This wheel drives a rubber track that climbs wet glass. Its axle is 16 mm off the glass. The track is a T5 toothed belt, 18 mm wide, whose back stands 1.7 mm outside its pitch line and touches the glass.

Take z along the axle from the track's middle, positive inboard. Housing walls stand at z ±11. A fixed steel shaft of 3 mm runs right through. The gearbox drives with a square of 6.2 mm, corner radius 0.6, from z 4 to 10.9, round the same shaft. At z 10.9 the square meets a shoulder 9 mm across, which turns with it. Torque is 0.45 N m running and 0.86 N m at peak, at 40 rpm.

The belt must not wander off either side. Outboard, a separate ring guides it: it seats at z -9.2, with a spigot of 20.7 mm that goes in 2.8 mm. There are two drives per robot, so 60,000 wheels a year. Water gets in.

The pitch radius is 16 - 1.7 = 14.3 mm, which makes 2π x 14.3 / 5 = 18 teeth. I mould the wheel in acetal, which runs on steel without oil and hardly swells in water.

The toothed rim is 18.4 mm wide. One flange, 30 mm across, is moulded on inboard and stays 1 mm off the glass. The outboard side is open, so the teeth can leave the mould and the belt can be slid on before the ring closes it.

The inboard hub is 12.4 mm across and takes the square over 6.8 mm. The socket tapers from 6.52 mm at its mouth to 6.38 mm at the square's end, so the square turns 2° before it bites, and then bears on its edges at that end. At peak each edge presses with about 0.86 / (4 x 0.0024) = 90 N. Acetal yields at about 65 MPa, so the edge beds in, by some 0.04 mm, until 90 / 65 = 1.4 mm² carries it. That adds a little play, which reversing may deepen, but the square's corners reach 4.1 mm out and can't slip past flats that stand 3.2 mm out. The 3.15 mm bore keeps the wheel true on the shaft. Rim and hubs hang on a 2 mm web, which avoids thick sections, and the hubs end 0.2 mm from the walls, the inboard one 0.1 mm from the gearbox's shoulder.

The part in CadQuery (millimetres):

```python
"""Drive wheel."""

import math
import cadquery as cq

RIB_DRAFT = 0.6
TRACK_PITCH = 5
WHEEL_TEETH = 18
WHEEL_R = WHEEL_TEETH * TRACK_PITCH / math.tau
RIM_R, WHEEL_HALF, WHEEL_FLANGE_R, WHEEL_FLANGE_T, HUB_HALF = 10.4, 9.2, 15, 1.2, 10.8
SQUARE = 6.2
SHAFT_BORE = 3.15


def level(z):
    return cq.Workplane("XY", origin=(0, 0, z))


def polar(r, degrees):
    return r * math.cos(math.radians(degrees)), r * math.sin(math.radians(degrees))


def peg(d, z0, z1):
    """A round feature that is d across at z0 and narrows toward z1."""
    r, h = d / 2, abs(z1 - z0)
    tip = r - h * math.tan(math.radians(RIB_DRAFT))
    return cq.Workplane(obj=cq.Solid.makeCone(r, tip, h, cq.Vector(0, 0, z0), cq.Vector(0, 0, z1 - z0)))


def toothed_wheel():
    """Rim, web, inboard flange and outboard hub."""
    outlines = []
    for z, less in ((WHEEL_HALF, 0), (-WHEEL_HALF, 0.2)):
        groove = [(-1.5 - less, -0.5 - less), (-1 - less, -1.85 - less), (1 + less, -1.85 - less), (1.5 + less, -0.5 - less)]
        points = [
            (*polar(WHEEL_R + h, 90 + math.degrees(((k + 0.5) * TRACK_PITCH + s) / WHEEL_R)), z)
            for k in range(WHEEL_TEETH)
            for s, h in groove
        ]
        outlines.append(cq.Wire.makePolygon(points, close=True))
    return (
        cq.Workplane(obj=cq.Solid.makeLoft(outlines, True))
        .union(level(WHEEL_HALF).circle(WHEEL_FLANGE_R).extrude(WHEEL_FLANGE_T))
        .cut(peg(2 * RIM_R, HUB_HALF, 1))
        .cut(level(-WHEEL_HALF).circle(RIM_R).extrude(3))
        .cut(peg(2 * RIM_R, -WHEEL_HALF + 3, -1))
        .union(peg(7, -1, -HUB_HALF))
    )


socket = (
    cq.Workplane(cq.Plane(origin=(0, 0, HUB_HALF), xDir=(1, 0, 0), normal=(0, 0, -1)))
    .placeSketch(cq.Sketch().rect(SQUARE + 0.32, SQUARE + 0.32).vertices().fillet(0.4))
    .extrude(HUB_HALF - 1.5, taper=RIB_DRAFT)
)

result = (
    toothed_wheel()
    .union(peg(12.4, 1, HUB_HALF))
    .cut(socket)
    .cut(level(-HUB_HALF).circle(SHAFT_BORE / 2).extrude(2 * HUB_HALF))
)
```
